This piece holds the column of a hand-fed radial drilling machine upright on its base. Heights run from the base's top, angles from the direction of the table.

- Base: six M12 threads on a 230 mm circle, at 45, 90, 135, 225, 270 and 315 degrees. Its edge lies 102 mm behind the column's axis, and its T-slots start 120 mm in front.
- Column: steel tube, 95 mm inside, 115.08 mm outside over its lowest 162 mm. Its foot stands at 12 mm. A 10 mm cable rises into it from the base, 35 mm off the axis.
- Thrust ring: 116 x 134.5 mm, turning on this part at 175 mm under 2400 N. A 136 mm collar turns above it, from 177 mm.

Drilling pushes up with 2100 N at 613 mm from the axis, with the arm in any direction. Expect oil, cutting fluid and iron dust. We have our own iron foundry and need 200 a year.

The column's moment rules this part: 2100 N x 613 mm = 1290 N m. I take it as a couple between two bored seats about 130 mm apart, so each carries 1290 / 0.13 = 9.9 kN. Between them a core hollows the bell to a wall of about 15 mm, which saves iron and leaves only two short bands to bore.

It is sand-cast in iron, as dies would not pay at 200 a year. The foot is faced first and both seats are bored from it, so the column stands square.

The bore is 115 mm, a press fit, and an M10 set screw at 160 mm backs it up. Below 12 mm it narrows to 95 mm: a ledge for the tube, and an open way for the cable.

The 266 mm flange has flats 200 mm apart at front and back, because a full circle would overhang the base and reach the T-slots. Two screws 181 mm from the far flat would see 2100 N x 713 / 181 / 2 = 4.1 kN each. A recess 135 mm wide and 1 mm deep keeps the thrust ring central.

The part in OpenSCAD (millimetres):

```openscad
// Pedestal.

$fn = 180;
EPS = 0.01;
ARC_STEPS = 12;

// on edges that a hand meets: between cut faces, and where a cut face runs out in a cast one
BREAK = 0.5;
CAST_BEVEL = 1.5;
CLEAR_12 = 13.5;  // ISO 273, medium
CAST_R = 4;
STOCK = 3.5;
SPOT_FACE = 2;
CORE_PRINT = 30;
BASE_H = 110;
COLUMN_D = 115;
COLUMN_BORE = 95;
FLANGE_D = 266;
FLANGE_FLATS = 200;
FLANGE_H = 26;
FLANGE_FACE_R = 101;
FLANGE_BOLT_R = 115;
FLANGE_BOLT_ANGLES = [45, 90, 135, 225, 270, 315];
PEDESTAL_D = 184;
PEDESTAL_TOP_D = 150;
PEDESTAL_H = 176;
PEDESTAL_SEAT = 12;
PEDESTAL_BELLY_Z = 122;
PEDESTAL_BELLY_R = 200;
PEDESTAL_WALL = 16;
PEDESTAL_HOLLOW_ZS = [45, 62, 130, 151];
PEDESTAL_SCREW_Z = 160;
NIPPLE_D = 10;
NIPPLE_ANGLE = 40;
COLLAR_D = 136;
THRUST_RING_T = 2;
COLLAR_Z = BASE_H + PEDESTAL_H + 1;
RING_SEAT_Z = COLLAR_Z - BASE_H - THRUST_RING_T;
PEDESTAL_BORE = [
    [(COLLAR_D - 1) / 2, PEDESTAL_H],
    [(COLLAR_D - 1) / 2, RING_SEAT_Z],
    [COLUMN_D / 2 + 0.5, RING_SEAT_Z],
    [COLUMN_D / 2, RING_SEAT_Z - 1],
    [COLUMN_D / 2, PEDESTAL_SEAT],
    [COLUMN_BORE / 2, PEDESTAL_SEAT]
];  // [radius, z]

function unit(v) = v / norm(v);
function flat_point(p) = [p[0], p[1]];

// The arc of radius r that rounds corner p, on the way from a to b.
function corner_arc(a, p, b, r) =
    let (
        u = unit(a - p),
        w = unit(b - p),
        half = acos(u * w) / 2,
        centre = p + unit(u + w) * r / sin(half),
        start = p + u * r / tan(half) - centre,
        from = atan2(start[1], start[0]),
        turn = (180 - 2 * half) * sign(cross(w, u))
    )
    [for (i = [0 : ARC_STEPS])
        centre + r * [cos(from + turn * i / ARC_STEPS), sin(from + turn * i / ARC_STEPS)]];

// A closed outline through [u, v] or [u, v, corner radius].
module outline(points) {
    n = len(points);
    polygon([
        for (i = [0 : n - 1])
            let (p = points[i])
            each len(p) > 2
                ? corner_arc(flat_point(points[(i + n - 1) % n]), flat_point(p),
                             flat_point(points[(i + 1) % n]), p[2])
                : [p]
    ]);
}

// The section that breaks an outside corner at u, v, which points up and outwards.
module bevel(u, v, size = BREAK) {
    polygon([[u - size - 1, v + 1], [u + 1, v + 1], [u + 1, v - size - 1]]);
}

module pedestal_pattern() {
    r = PEDESTAL_D / 2;
    top_r = PEDESTAL_TOP_D / 2;
    flange = FLANGE_H + SPOT_FACE;
    outline([
        [0, -STOCK],
        [FLANGE_D / 2, -STOCK],
        [FLANGE_D / 2 - 1, flange, 5],
        [r + 1, flange, 5],
        [r - 1, PEDESTAL_BELLY_Z, PEDESTAL_BELLY_R],
        [top_r + 1, PEDESTAL_H - 3, 4],
        [top_r - 7, PEDESTAL_H + STOCK],
        [0, PEDESTAL_H + STOCK]
    ]);
}

// Leaves stock in the column's two seats, and hollows the bell between them.
module pedestal_core() {
    r = COLUMN_D / 2 - STOCK;
    belly = PEDESTAL_D / 2 - PEDESTAL_WALL;
    low = -STOCK;
    high = PEDESTAL_H + STOCK;
    foot = COLUMN_BORE / 2 - STOCK;
    z = PEDESTAL_HOLLOW_ZS;
    outline([
        [0, low - CORE_PRINT],
        [foot - 4, low - CORE_PRINT],
        [foot, low],
        [foot, PEDESTAL_SEAT + STOCK],
        [r, PEDESTAL_SEAT + STOCK, CAST_R],
        [r, z[0]],
        [belly + 1, z[1], 10],
        [belly - 2, z[2], 10],
        [r, z[3]],
        [r, high],
        [r - 4, high + CORE_PRINT],
        [0, high + CORE_PRINT]
    ]);
}

module pedestal_bore() {
    polygon([
        [-EPS, PEDESTAL_H + EPS],
        [PEDESTAL_BORE[0][0], PEDESTAL_H + EPS],
        each PEDESTAL_BORE,
        [COLUMN_BORE / 2, -EPS],
        [-EPS, -EPS]
    ]);
}

module pedestal_section() {
    difference() {
        intersection() {
            pedestal_pattern();
            square([FLANGE_D, PEDESTAL_H]);
        }
        pedestal_core();
        pedestal_bore();
        translate([FLANGE_FACE_R, FLANGE_H])
            square([FLANGE_D - FLANGE_FACE_R, SPOT_FACE + EPS]);
        bevel(FLANGE_FACE_R, FLANGE_H + SPOT_FACE);
    }
}

module flange_flats() {
    brim_x = FLANGE_FLATS / 2 - 1;
    brim_z = FLANGE_H - CAST_BEVEL;
    top = FLANGE_H + SPOT_FACE + 1;
    for (side = [0, 1])
        mirror([side, 0, 0])
            rotate([90, 0, 0])
                linear_extrude(height = FLANGE_D, center = true)
                    polygon([
                        [FLANGE_FLATS / 2, -STOCK],
                        [FLANGE_D, -STOCK],
                        [FLANGE_D, top],
                        [brim_x - 3, top],
                        [brim_x, brim_z]
                    ]);
}

module pedestal() {
    difference() {
        rotate_extrude() pedestal_section();
        flange_flats();
        for (a = FLANGE_BOLT_ANGLES)
            rotate([0, 0, a])
                translate([FLANGE_BOLT_R, 0, -1])
                    cylinder(d = CLEAR_12, h = FLANGE_H + 2);
        rotate([0, 0, NIPPLE_ANGLE])
            translate([COLUMN_D / 2 - 2, 0, PEDESTAL_SCREW_Z])
                rotate([0, 90, 0])
                    cylinder(d = NIPPLE_D, h = 30);
    }
}

pedestal();
```
